- Holds the cross beam of a router's carousel tool magazine out from its mounting flange. 200 a year.
- Datum: the centre of the flange's bolt square. The flange and the steel plate on the beam's back face each other, parallel and 262 mm apart. The beam's top is 80 mm above the datum.
- Room from the datum: 53 mm to each side (bolt washers, cable window), 91 mm up (a sliding lug), 94 mm down (conduit gland).
- Load: 65 kg of magazine and 40 kg of tools, 1,030 N, acting 463 mm in front of the flange and 127 mm to the window side. One-sided tools add 52 N m, and the air slide pushes sideways with 295 N.
- A tool's change point must return within 0.25 mm.
- Four bundles of leads or hoses run along the window side on mounts with one M4 screw each; an earth lead needs an M5 screw.
- Indoors, wood dust.

The load hangs forward and to one side, so the arm both bends and twists. A closed tube resists both; an open channel of the same wall would twist more.

I use hot-finished S235 tube, 160 x 90 x 5 mm, sawn to 262 mm, welded at both ends, stress relieved with the frame and painted. Standing upright, it puts its depth against the weight. Bending is 1,030 N × 0.463 m + 52 = 529 N m, about 5 MPa on 99 cm³. Stiffness matters more: 183 N m of twist turns the arm 0.08 mrad, or 0.03 mm at a tool 380 mm away.

The 90 mm width leaves 8 mm beside the bolt washers for the weld. The top is level with the beam, so the cylinder's lug passes over it, and the extra depth hangs below.

Four M4 holes and one M5 are tapped in the window side. The 5 mm wall gives the M5 one diameter of thread. The spot round the M5 is masked from the paint, so that the earth lead meets bare steel. These holes also vent the closed tube in the furnace.

CAD program (OpenSCAD, mm):

```openscad
// Arm. Origin: on the tube's axis, in the end that meets the beam's plate.
// The flange is at y = ARM_L, z points up and -x is the window side.

$fn = 96;

ARM_W = 90;
ARM_H = 160;
ARM_L = 262;
ARM_WALL = 5;
ARM_R = 1.5 * ARM_WALL;
ARM_TIES = [[190, 28], [165, 7], [165, -30], [190, -11]];
ARM_EARTH = [130, -11];

eps = 0.01;

module rounded_rectangle(w, h, r) {
    offset(r = r)
        square([w - 2 * r, h - 2 * r], center = true);
}

module tube() {
    translate([0, ARM_L, 0])
        rotate([90, 0, 0])
            linear_extrude(height = ARM_L)
                difference() {
                    rounded_rectangle(ARM_W, ARM_H, ARM_R);
                    rounded_rectangle(ARM_W - 2 * ARM_WALL, ARM_H - 2 * ARM_WALL, ARM_R - ARM_WALL);
                }
}

// Holes through the wall at -x, placed by [y, z]
module wall_holes(d, places) {
    for (p = places)
        translate([-ARM_W / 2 - eps, p[0], p[1]])
            rotate([90, 0, 90])
                cylinder(d = d, h = ARM_WALL + 2 * eps);
}

difference() {
    tube();
    wall_holes(4, ARM_TIES);
    wall_holes(5, [ARM_EARTH]);
}
```
